Two equal side plates carry the cross pin on which a water-jet head tilts by 45 degrees. Design one of them; six are needed a year.

With the pin's axis as origin, x forward and z up:

- The steel cover that it stands on has its flat face at x -60. Height is free there from z -33 to 80.
- The pin is 16 mm in diameter. The plates' inner faces are 66 mm apart, with the holder turning between them.
- In front of the pin the tilting parts sweep past at a radius of 60 mm.
- Pressed against its end stop, the holder loads one plate with 800 N forward and 400 N down.
- Fast sideways starts push 140 N across the plate at the pin.
- Both bores must line up. Constant spray.

The loads in the plate's own plane are small: (400 x 60 - 800 x 4.5) / (8 x 75² / 6) + 800 / (8 x 75) = 4 N/mm² at the foot, whose middle lies 4.5 mm above the pin's axis. The sideways push decides the thickness. With 140 N at 60 mm from the cover, 8 mm plate gives way by 0.015 mm; 4 mm plate would give eight times that, 0.12 mm. The pin's pressure in an 8 mm bore is about 900 / (16 x 8) = 7 N/mm².

So it is 8 mm S235, laser-cut, welded to the cover along its 75 mm straight foot and painted. The nose ends 42 mm in front of the pin with 20 mm corners; its farthest point is 46 mm from the axis, inside the sweep. The top edge falls slightly toward the nose.

Welding would tilt a finished bore. The 16 mm holes are therefore reamed afterwards, both plates in one pass.

The part in build123d (millimetres):

```python
"""Cheek."""

from math import hypot
from build123d import *

UP = (0, 0, 1)
LEFT = (-1, 0, 0)
RIGHT = (1, 0, 0)
NEAR = (0, -1, 0)
FAR = (0, 1, 0)
LEAD_IN = 0.5  # chamfer at the mouth of a seat
SLIDE_LOW = -33
PIVOT_X = 60
PIVOT_D = 16
CHEEK_T = 8
CHEEK_NOSE = 42
CHEEK_TOP = 42
CHEEK_R = 20


def at(x=0, y=0, z=0, way=UP):
    """A place whose z axis points that way: a screw's head, or a hole's mouth, looks along it."""
    return Location(Plane((x, y, z), x_dir=FAR if way in (LEFT, RIGHT) else RIGHT, z_dir=way))


def outline(points, plane=Plane.XY):
    """A face through points (u, v), or (u, v, r) where the corner is rounded."""
    face = Face(Wire.make_polygon([p[:2] for p in points]))
    for u, v, r in (p for p in points if len(p) == 3):
        face = face.fillet_2d(r, [min(face.vertices(), key=lambda c: hypot(c.X - u, c.Y - v))])
    return plane * (face if face.normal_at().Z > 0 else -face)


def cut(places, profile):
    with Locations(*[p if isinstance(p, Location) else at(*p) for p in places]):
        add(Solid.revolve(outline([(0, 0), *profile], Plane.XZ), 360, Axis.Z), mode=Mode.SUBTRACT)


def seat(places, d, depth):
    """A reamed or bored hole with its lead-in."""
    cut(places, [(d / 2 + LEAD_IN, 0), (d / 2, -LEAD_IN), (d / 2, -depth), (0, -depth)])


with BuildPart() as p:
    extrude(outline([(-PIVOT_X, SLIDE_LOW), (CHEEK_NOSE, SLIDE_LOW, CHEEK_R), (CHEEK_NOSE, CHEEK_TOP - 10, CHEEK_R), (-PIVOT_X, CHEEK_TOP)], Plane.XZ), CHEEK_T / 2, both=True)
    seat([at(0, -CHEEK_T / 2, 0, NEAR)], PIVOT_D, CHEEK_T)

result = p.part
```
